We need the lid for a robot's removable battery box, 60 a year. It closes the top and both long sides.

Take the centre of the base plate's top face as datum, x forwards and z up. The base is 360 long and 212 wide, and a tongue 168 wide runs on by 20 at each end. Two end plates, 8 thick, 208 wide and 64 high, stand with their outer faces at x = ±180, where the tongues begin. Their top corners are rounded to 3. Each has M4 threads in its side edges at x = ±176, at z = 14 and 48.

Two accessory strips lie on top at y = ±42. Their M3 threads are at x = −75, 35 and 145, and the screws come from inside.

The box works in rain and its seams get sealant. If a cell vents, relief valves open at 0.1 bar, and the lid has to hold that.

Top and sides are one sheet of 5052-H32, cut by laser and bent twice. That leaves no seam along the upper edges, and the alloy bends well.

At 0.1 bar the top carries 0.01 N/mm² over a span of 208 mm. Taken as simply supported, that is 0.01 × 208² / 8 = 54 N mm per mm of length, or 81 MPa in 2 mm sheet. A 1 mm sheet would see 324 MPa and yield.

The top is also screwed down at its ends. Without those screws, and taken the same way, it bows up by 5 × 0.01 × 208⁴ / (384 × 70 000 × 2³ / 12) = 5 mm, and on the end plates only sealant resists that, so the seam can tear open. So the top has three 4.5 mm holes at each end, at x = ±176 and y = −52, 0 and 52. They cut the free span there to 52 mm, a quarter, and the bow to 1/256, or 0.02 mm. The end plates' designer is asked for M4 threads at the same places, 6 deep in the plates' top edges. The screws are M4 × 8: 2 mm of sheet and 6 mm of thread.

Inside, the hood measures 208 by 64, to sit on the end plates. Outside it is 212 wide, flush with the base. The inner bend radius of 2 stays clear of the plates' corners, which are rounded to 3. Eight 4.5 mm holes take the M4 side screws, six more the M4 screws at the top's ends, and six 3.4 mm holes the strips' screws. All are cut in the flat.

CAD program (build123d, mm):

```python
"""Battery hood."""

import math
from collections import namedtuple
from functools import cache, partial
from build123d import *

LEAD = 0.5  # lead-in of seats, spigots and shaft ends
PITCH = {3: 0.5, 4: 0.7, 5: 0.8, 6: 1, 8: 1.25}
CLEARANCE = {3: 3.4, 4: 4.5, 5: 5.5, 6: 6.6, 8: 8.4}
COUNTERBORE = {3: 6, 4: 7.5, 5: 9, 6: 11}
BATTERY_L = 360
BATTERY_HALF = 106
BATTERY_H = 66
HOOD_T = 2
BATTERY_END_T = 8
STRIP_X = 35
STRIP_Y = 42
UP = Rot()
PLUS_Y = Rot(-90, 0, 0)
MINUS_Y = Rot(90, 0, 0)


def at(points, z=0, way=UP):
    """Places at the points (x, y) of one height, or (x, y, z); each one's z points the given way, out of the work."""
    return [Pos(*(p if len(p) == 3 else (*p, z))) * way for p in points]


def half_section(points):
    return Face(Wire.make_polygon([(r, 0, z) for r, z in points]))


def spun(points):
    return Solid.revolve(half_section([(0, points[0][1]), *points, (0, points[-1][1])]), 360, Axis.Z)


Drilling = namedtuple("Drilling", "kind d depth sunk", defaults=[0])
HOLE_TABLE = []  # the holes of the pieces built so far, each with its place
plain, reamed, seat, threaded, tapped, clear, countersunk = (partial(Drilling, kind) for kind in ("plain", "reamed", "seat", "threaded", "tapped", "clear", "countersunk"))


@cache
def hole_shape(hole):
    """A seat has a lead-in. threaded goes through; tapped is blind, and drilled two pitches deeper. sunk: a counterbore, or the drilled end of a reamed hole."""
    kind, d, depth, sunk = hole
    if kind == "seat":
        return spun([(d / 2 + LEAD, 0), (d / 2, -LEAD), *[(d / 2, -depth)] * (depth > LEAD)])
    if kind == "countersunk":
        return spun([(1.12 * d, 0), (CLEARANCE[d] / 2, CLEARANCE[d] / 2 - 1.12 * d), (CLEARANCE[d] / 2, -depth)])
    if kind == "clear":
        head = [(COUNTERBORE[d] / 2, 0), (COUNTERBORE[d] / 2, -sunk)] if sunk else []
        return spun([*head, (CLEARANCE[d] / 2, -sunk), (CLEARANCE[d] / 2, -depth)])
    core, more = (d - PITCH[d], 2 * PITCH[d]) if kind == "tapped" else (d - 0.2, sunk)
    return spun([(d / 2, 0), (d / 2, -depth), *[(core / 2, -depth), (core / 2, -depth - more)] * (more > 0)])


def cut(shape, places):
    with Locations(*places):
        add(shape, mode=Mode.SUBTRACT)


def holes(hole, places):
    HOLE_TABLE.extend((hole, place) for place in places)
    cut(hole_shape(hole), places)


def outline(corners, plane=Plane.XY):
    """A face through corners (x, y) or (x, y, radius)."""
    area = sum(a[0] * b[1] - a[1] * b[0] for a, b in zip(corners, corners[1:] + corners[:1]))
    face = Face(Wire.make_polygon([c[:2] for c in (corners if area > 0 else corners[::-1])]))
    for x, y, *radius in corners:
        if radius and radius[0]:
            face = face.fillet_2d(radius[0], [min(face.vertices(), key=lambda v: math.hypot(v.X - x, v.Y - y))])
    return plane * face


END_X = BATTERY_L / 2 - BATTERY_END_T / 2
END_HALF, END_H = BATTERY_HALF - HOOD_T, BATTERY_H - HOOD_T
END_SIDE_Z = (14, 48)
END_TOP_Y = (-52, 0, 52)  # screws that hold the top down on the end plates at 0.1 bar
STRIP_SCREWS = (-110, 0, 110)
STRIP_HOLES = [(STRIP_X + x, s * STRIP_Y) for x in STRIP_SCREWS for s in (1, -1)]


def hood_screws(x, out):
    return [place for s, way in ((1, PLUS_Y), (-1, MINUS_Y)) for place in at([(x, s * (END_HALF + out), z) for z in END_SIDE_Z], way=way)]


arch = lambda y, z, r: [(y, 0), (y, z, r), (-y, z, r), (-y, 0)]
with BuildPart() as hood:
    extrude(outline(arch(BATTERY_HALF, BATTERY_H, 2 * HOOD_T) + arch(END_HALF, END_H, HOOD_T)[::-1], Plane.YZ), BATTERY_L / 2, both=True)
    holes(clear(4, HOOD_T), hood_screws(END_X, HOOD_T) + hood_screws(-END_X, HOOD_T))
    holes(clear(4, HOOD_T), at([(s * END_X, y) for s in (1, -1) for y in END_TOP_Y], BATTERY_H))
    holes(clear(3, HOOD_T), at(STRIP_HOLES, BATTERY_H))

result = hood.part
```
